- Holds the clip that clamps a robot's main cable bundle in its base, just before the bundle enters the turning joint above.
- Datum: the midpoint between two M4 threads, 26 mm apart, on top of a flat floor plate. x runs along their line toward the clip's screw, y square to it, z up.
- Bundle: 14 mm thick. At the clamp its centre lies at x = −2, y = −13, z = 13.6, and it rises at 20° toward −y.
- Clip: bought, rubber-lined, band 12 mm wide. Its M5 screw sits 14 mm from the bundle's centre, and the clip lies 9.3 mm below that centre. The screw goes in from above, with no loose nut.
- Both M4 heads must be reachable from above.
- Load: 20 N along the bundle as the joint turns.
- Indoor air with some oil mist.
- 400 a year.

The bundle rises at 20°, so the clip needs a seat at that slope. A flat strip with one tongue bent up by 20° gives it from a single piece of 2 mm DC01 sheet, laser-cut and bent once.

The strip is 38 × 12 mm, with two Ø4.5 holes 26 mm apart. The bend starts 2 mm beyond the strip's edge, which keeps it away from the screw heads.

The tongue is 14 mm wide under the bundle. An ear reaches out to one side and carries the clip's screw 12 mm from the middle, with its edge 6 mm from the screw's centre. The M5 thread is cut straight into the sheet, so nobody has to hold a nut inside the base. It has only 2.5 turns, enough for a clip.

A pull of 20 N acts 10.3 mm from the middle of the sheet. That bends the 14 × 2 mm section with 206 N mm, or 22 MPa. Tumbled edges spare the cables, and zinc keeps off rust.

The part in FreeCAD (millimetres):

```python
"""Base bracket, drawn upside down: z points down, and y runs against the brief's. z = 0 is the strip's upper face as fitted, 2 mm above the datum."""

import FreeCAD as App
import Part
from FreeCAD import Vector

CLEARANCE = {2.5: 2.7, 3: 3.4, 4: 4.5, 5: 5.5, 6: 6.6, 8: 9, 10: 11}  # ISO 273


def both_sides(points):
    return [(side * u, v) for u, v in points for side in (1, -1)]


BRACKET_THICK, BRACKET_WIDTH, BRACKET_SPAN, BRACKET_M = 2, 12, 26, 4
TONGUE_LENGTH = 14
TONGUE_WIDTH = 14
CLIP_M, CLIP_AT, CLIP_EAR = 5, (12, 8), 6  # the clip's screw, in an ear of the tongue
BASE_TONGUE_ANGLE = 20  # the bundle's slope

BEND_START = BRACKET_WIDTH / 2 + 2


def tongue_root(angle):
    """Where the bend ends, on the face that carries the clip."""
    bend = App.Placement(Vector(0, BEND_START, -BRACKET_THICK), App.Rotation(Vector(1, 0, 0), -angle))
    return bend * App.Placement(Vector(0, 0, BRACKET_THICK), App.Rotation())


def upright_edges(shape):
    return [e for e in shape.Edges if e.BoundBox.ZLength > BRACKET_THICK / 2]


def tongue_plate():
    left, right = -TONGUE_WIDTH / 2, TONGUE_WIDTH / 2
    ear_end, ear_start = CLIP_AT[0] + CLIP_EAR, CLIP_AT[1] - CLIP_EAR
    outline = [
        (left, 0),
        (right, 0),
        (right, ear_start),
        (ear_end, ear_start),
        (ear_end, TONGUE_LENGTH),
        (left, TONGUE_LENGTH),
        (left, 0),
    ]
    wire = Part.makePolygon([Vector(x, y, 0) for x, y in outline])
    plate = Part.Face(wire).extrude(Vector(0, 0, BRACKET_THICK))
    corners = []
    for e in upright_edges(plate):
        c = e.CenterOfMass
        if c.x > ear_end - 0.1 or (c.x < left + 0.1 and c.y > TONGUE_LENGTH - 0.1):
            corners.append(e)
    return plate.makeFillet(3, corners)


def clip_thread():
    return Part.makeCylinder(CLIP_M / 2, BRACKET_THICK + 2, Vector(CLIP_AT[0], CLIP_AT[1], -1))


angle = BASE_TONGUE_ANGLE

length = BRACKET_SPAN + BRACKET_WIDTH
strip = Part.makeBox(length, BRACKET_WIDTH, BRACKET_THICK, Vector(-length / 2, -BRACKET_WIDTH / 2, 0))
strip = strip.makeFillet(3, upright_edges(strip))
neck = Part.makeBox(TONGUE_WIDTH, BEND_START, BRACKET_THICK, Vector(-TONGUE_WIDTH / 2, 0, 0))
bracket = strip.fuse(neck).removeSplitter()
for x, y in both_sides([(BRACKET_SPAN / 2, 0)]):
    bracket = bracket.cut(Part.makeCylinder(CLEARANCE[BRACKET_M] / 2, BRACKET_THICK + 2, Vector(x, y, -1)))

end_face = max(bracket.Faces, key=lambda f: f.CenterOfMass.y)
bend = end_face.revolve(Vector(0, BEND_START, -BRACKET_THICK), Vector(-1, 0, 0), angle)

tongue = tongue_plate().cut(clip_thread())
tongue.Placement = tongue_root(angle)

result = bracket.fuse(bend).fuse(tongue).removeSplitter()
Part.show(result)
```
